A laser scanner in the nose of a warehouse robot looks out through a slot round the front, and this part closes the slot off from the electronics behind and below. From the robot's centre (x negative forward) and the floor, the scanner's axis is at x = -302; its head is 72 mm in diameter and its window spans z = 146 to 170, with the beam level at z = 158. It needs 270 degrees of view, so nothing may stand in front of the lines running back from its axis at 45 degrees to each side. Pillars with M4 threads end at z = 143, at (-309, ±98) and (-178, ±198). The shell's inner face follows a 740 x 500 mm outline, bowed R1200 at the end with R55 corners, 4.4 mm inside it; the slot ends at x = -48. Cables run below z = 139, and a lit panel hangs at z = 175. Visitors see this surface. 400 a year.

The part is wide, shallow and visible, with one wall rising from a floor. That suits thermoforming over a raised tool, in blue ABS. It is then drilled and cut out on a router.

The floor is 3 mm thick, from z = 143 on the pillars to z = 146, just at the window's lower edge. Its rim keeps 1.2 mm from the shell.

The back wall is a V with its point toward the scanner. Its sides run at 45 degrees, about 3 mm behind the limits of the view, so the wall leaves the full 270 degrees open but for the window's lowest 0.4 mm, where the foot's radius begins. The point is cut off flat at x = -250, 16 mm behind the scanner's head. Its two corners are rounded at 50 mm and the foot at 5 mm, so the sheet does not thin too far there. A draft of 3 degrees frees it from the tool and leans the wall away from the beam. It ends at z = 173, 2 mm below the panel.

A 76 mm hole lets the liner lift off over the scanner's head with 2 mm all round. The four screw holes are 5.5 mm for M4, so the plastic can move with heat. The screws' button heads, 2.2 mm high on 1 mm washers, reach z = 149.2 and hide the window's lowest 3.2 mm in their directions. The beam passes 8.8 mm above them, but nothing may stand in the view, so the part as drawn misses this need, at the screws and at the foot. Before the tool is made, the floor must be sunk 3.2 mm round each screw, and the pillars shortened as much. The heads then end at z = 146, and the floor's underside, at z = 139.8, still clears the cables. The foot's radius must come down to 3 mm, which reaches 2.8 mm from the wall and so ends at the limit of the view. On the tool, under the sheet, that is still a radius of 6 mm.

The part in CadQuery (millimetres):

```python
"""Slot liner."""

import math
import cadquery as cq

HALF_L = 370
HALF_W = 250
BOW_R, CORNER_R = 1200, 55  # in plan; the rear is like the front
BASE_Z, BASE_T = 24, 6
BASE_TOP = BASE_Z + BASE_T
SKIRT_IN, CREASE_Z, SHOULDER_Z = 13, 75, 173  # the skirt leans in below the crease
SHELL_DRAFT = 1.5
SHELL_WALL = 3.6
SLOT_Z, SLOT_END = 146, -48  # scanner slot: its floor, and where it ends on the flanks
LINER_WALL, LINER_DRAFT, LINER_R, LINER_NOSE, LINER_GAP = 3, 3, 5, -250, 1.2  # the slot's back wall is a V
SCANNER_HEAD = 72
FRONT_SCANNER_X = -302
SCANNER_HOLE = SCANNER_HEAD + 4
LINER_POSTS = [(x, s * y) for x, y in ((-309, 98), (-178, 198)) for s in (-1, 1)]  # the pillars that carry the floor
CLEAR = {3: 3.4, 4: 4.5, 5: 5.5, 6: 6.6, 8: 9}  # clearance holes


def bow_x(y, inset=0, half_l=HALF_L):
    """Where the bowed end lies at y."""
    return half_l - BOW_R + math.sqrt((BOW_R - inset) ** 2 - y * y)


def skirt_in(z):
    """How far the shell's outside lies inside the full outline at height z."""
    crease = (SHOULDER_Z - CREASE_Z) * math.tan(math.radians(SHELL_DRAFT))
    if z >= CREASE_Z:
        return crease * (SHOULDER_Z - z) / (SHOULDER_Z - CREASE_Z)
    return crease + (SKIRT_IN - crease) * (CREASE_Z - z) / (CREASE_Z - BASE_TOP)


def vee(back=0):
    """The wedge behind the scanner's 270 degree field."""
    apex = SLOT_END - HALF_W + back * math.sqrt(2)
    nose, far = LINER_NOSE + back, HALF_W + 60
    points = [(nose, nose - apex), (nose, apex - nose), (apex + far, -far), (apex + far, far)]
    return cq.Sketch().polygon(points + points[:1]).vertices("<X").fillet(50 - back).reset()


def liner_form(wall):
    """What lies under the liner's upper face, or under its wall."""
    z = SLOT_Z - wall
    wedge = (
        cq.Workplane("XY", origin=(0, 0, z))
        .placeSketch(vee(wall))
        .extrude(SHOULDER_Z - SLOT_Z + 10, taper=LINER_DRAFT)
    )
    return (
        cq.Workplane("XY", origin=(-HALF_L / 2 + 30, 0, z))
        .rect(HALF_L + 160, 2 * HALF_W + 200)
        .extrude(-20)
        .union(wedge)
        .edges(cq.selectors.BoxSelector((-300, -330, z - 1), (0, 330, z + 1)))
        .fillet(LINER_R + wall)
    )


def liner_outline():
    """The outline of the front end, from the flank at -y round the end at -x to the other flank."""
    inset = skirt_in(SLOT_Z - LINER_WALL) + SHELL_WALL + LINER_GAP
    x0 = SLOT_END + 10
    y = HALF_W - CORNER_R
    x = bow_x(y, CORNER_R)
    w, k = HALF_W - inset, (BOW_R - inset) / (BOW_R - CORNER_R)
    tx, ty = HALF_L - BOW_R + (x - HALF_L + BOW_R) * k, y * k
    return (
        cq.Workplane("XY", origin=(0, 0, SLOT_Z - LINER_WALL))
        .moveTo(x0, -w)
        .lineTo(-x, -w)
        .tangentArcPoint((-tx, -ty), relative=False)
        .threePointArc((inset - HALF_L, 0), (-tx, ty))
        .tangentArcPoint((-x, w), relative=False)
        .lineTo(x0, w)
        .close()
    )


liner_plan = (
    liner_outline()
    .pushPoints([(FRONT_SCANNER_X, 0)])
    .circle(SCANNER_HOLE / 2)
    .pushPoints(LINER_POSTS)
    .circle(CLEAR[5] / 2)
    .extrude(SHOULDER_Z - SLOT_Z + LINER_WALL)
)

result = liner_form(0).cut(liner_form(LINER_WALL)).intersect(liner_plan)
```
